Please design the housing for the gears that drive a robot vacuum's main brush. It sits on the end of the brush deck, among dust and hair. Origin: the brush axis on the deck's end face; z away from the deck, x toward the motor.

The deck has a bore of 25.2 mm on the axis and bosses for 2.9 mm screws at radius 25.2, at 60° and 240° from x. A bearing, 12 × 21 × 5, carries the output gear from z -2 to 3. That gear, 25.4 mm across, runs at z 4.4 to 9. An idler, up to 30.7 mm across, z 4.4 to 13.3, turns on a 2 mm pin at x 19.2 that starts at z 0.9.

The motor, 27.7 mm in diameter, lies on the deck's side at x 37.8 with its face at z 0. It has a 10 mm boss and M2.5 holes, 3 deep, at y ±8, for 4 mm screws. A flat cover closes the housing at z 14, with 2.2 mm screws at (-15.8, 0), (46, 11.5) and (36, -13.5).

Peak output is 0.13 N m, which loads the pin with up to 16 N. We build 100,000 a year.

Three axes have to keep their distances while the motor warms the case, so I mould it in glass-filled nylon, as one tub that carries bearing, pin and motor.

A 25 mm spigot centres it in the deck and holds the bearing in a seat of 20.92 mm, a light press. A lip with an 18.6 mm hole stops the outer ring. The pin sits in a blind hole, 3.3 mm deep, in a boss that also keeps the idler off the floor.

The floor is 2 mm thick and the walls 1.6 to 2. Under the motor's screw heads the floor is sunk to 1.5 mm, so that 4 mm screws enter 2.5 mm and don't bottom in the 3 mm holes. Two ears, 2 mm thick, take the deck's screws outside the gear room, which therefore stays closed against hair. Bosses for the cover's screws run the full height, with pilots 8 mm deep.

CAD program (CadQuery, mm):

```python
"""Roller case."""

import math
import cadquery as cq


def polar(r, angle, centre=(0, 0)):
    return (centre[0] + r * math.cos(math.radians(angle)), centre[1] + r * math.sin(math.radians(angle)))


def slope(angle):
    return math.tan(math.radians(angle))


DRAFT = 1
BIG, SMALL = 2.9, 2.2  # thread-forming screws
PILOT = {BIG: 2.3, SMALL: 1.7}
CLEAR = {BIG: 3.2, SMALL: 2.5}
BOSS = {BIG: 3.1, SMALL: 2.5}  # radius
PRESS = 0.08  # interference of steel in plastic, on the diameter
MOTOR_PLATE = 1.5  # under a motor's M2.5 screws, which enter 2.5 of its 3
ROLLER_STAGES = [(0.6, 12, 50, 0.35), (0.8, 18, 30, 0)]
ROLLER_LEAN, CASE_EAR = 60, 25.2
ROLLER_RIM = 14
ROLLER_CASE_SCREWS = [(-15.8, 0), (46, 11.5), (36, -13.5)]  # they hold the cover


def centres(stages):
    """Distances of a gear train's shafts from its motor."""
    return [round(sum(m * (pinion + wheel) / 2 for m, pinion, wheel, _ in stages[:k]), 2) for k in range(len(stages) + 1)]


ROLLER_MOTOR = centres(ROLLER_STAGES)[-1]
ROLLER_IDLER = ROLLER_MOTOR - centres(ROLLER_STAGES)[1]


def level(z):
    return cq.Workplane("XY", origin=(0, 0, z))


def hull(z, *circles):
    """The outline of a band drawn round circles (x, y, r), given anticlockwise."""
    ways = [
        math.degrees(math.atan2(b[1] - a[1], b[0] - a[0]) - math.acos((a[2] - b[2]) / math.dist(a[:2], b[:2])))
        for a, b in zip(circles, circles[1:] + circles[:1])
    ]
    x, y, r = circles[0]
    outline = level(z).moveTo(*polar(r, ways[-1], (x, y)))
    for k, (x, y, r) in enumerate(circles):
        before, after = ways[k - 1], ways[k]
        sweep = (after - before) % 360
        outline = outline.threePointArc(polar(r, before + sweep / 2, (x, y)), polar(r, after, (x, y)))
        if k < len(circles) - 1:
            following = circles[k + 1]
            outline = outline.lineTo(*polar(following[2], after, following))
    return outline.close()


def spun(profile):
    """Revolves a profile of (r, z) about the Z axis."""
    return cq.Workplane("XZ").polyline(profile).close().revolve(360, (0, 0, 0), (0, 1, 0))


def pilot(mouth, floor, screw):
    """Pilot hole with a lead-in, opening upward."""
    r = PILOT[screw] / 2
    return spun([(0, mouth), (r + 0.4, mouth), (r, mouth - 0.5), (r - 0.04, floor), (0, floor)])


def bore(d, mouth, floor, lead=0.3):
    """Plain hole with a lead-in, opening upward."""
    return spun([(0, mouth), (d / 2 + lead, mouth), (d / 2, mouth - lead), (d / 2, floor), (0, floor)])


def holes(at, d, z0, z1):
    return level(z0).pushPoints(at).circle(d / 2).extrude(z1 - z0)


PIN_SEAT = 2.04
PIN_FLOOR = 0.9


def roller_case_outline(z, inset=0):
    return hull(
        z,
        (0, 0, 15.3 - inset),
        (ROLLER_IDLER, 0, 18.2 - inset),
        (ROLLER_MOTOR, 0, 14 - inset),
        (ROLLER_IDLER, 0, 18.2 - inset),
    )


ROLLER_EARS = [polar(CASE_EAR, ROLLER_LEAN), polar(CASE_EAR, ROLLER_LEAN + 180)]
ROLLER_MESH = (4.4, 9.4, 13.3)
MOTOR_SCREWS = [(ROLLER_MOTOR, 8), (ROLLER_MOTOR, -8)]

case = roller_case_outline(0, -0.12).extrude(ROLLER_RIM, taper=DRAFT)
case = case.union(hull(0, (*ROLLER_EARS[0], 4), (*ROLLER_EARS[1], 4)).extrude(2))
case = case.cut(roller_case_outline(ROLLER_RIM, 1.75).extrude(2 - ROLLER_RIM, taper=DRAFT))

case = case.union(
    level(0)
    .pushPoints(ROLLER_CASE_SCREWS)
    .circle(BOSS[SMALL] + ROLLER_RIM * slope(DRAFT))
    .extrude(ROLLER_RIM, taper=DRAFT)
)
for x, y in ROLLER_CASE_SCREWS:
    case = case.cut(pilot(ROLLER_RIM, ROLLER_RIM - 8, SMALL).translate((x, y, 0)))

case = (
    case.union(spun([(0, -3.2), (12.1, -3.2), (12.5, -2.8), (12.5, 3), (0, 3)]))  # spigot and bearing seat
    .cut(bore(21 - PRESS, 3, -2))  # 6801
    .cut(holes([(0, 0)], 18.6, -3.2, -2))
)

case = case.union(
    level(2).center(ROLLER_IDLER, 0).circle(2.6).extrude(ROLLER_MESH[0] - 0.2 - 2, taper=DRAFT)
).cut(bore(PIN_SEAT, ROLLER_MESH[0] - 0.2, PIN_FLOOR, 0.2).translate((ROLLER_IDLER, 0, 0)))

case = (
    case.cut(holes([(ROLLER_MOTOR, 0)], 10.1, 0, 2))
    .cut(holes(MOTOR_SCREWS, 2.8, 0, 2))  # 385 motor
    .cut(holes(MOTOR_SCREWS, 5.4, MOTOR_PLATE, 2))  # heads are sunk from the inside
    .cut(holes(ROLLER_EARS, CLEAR[BIG], 0, 2))
)

result = case
```
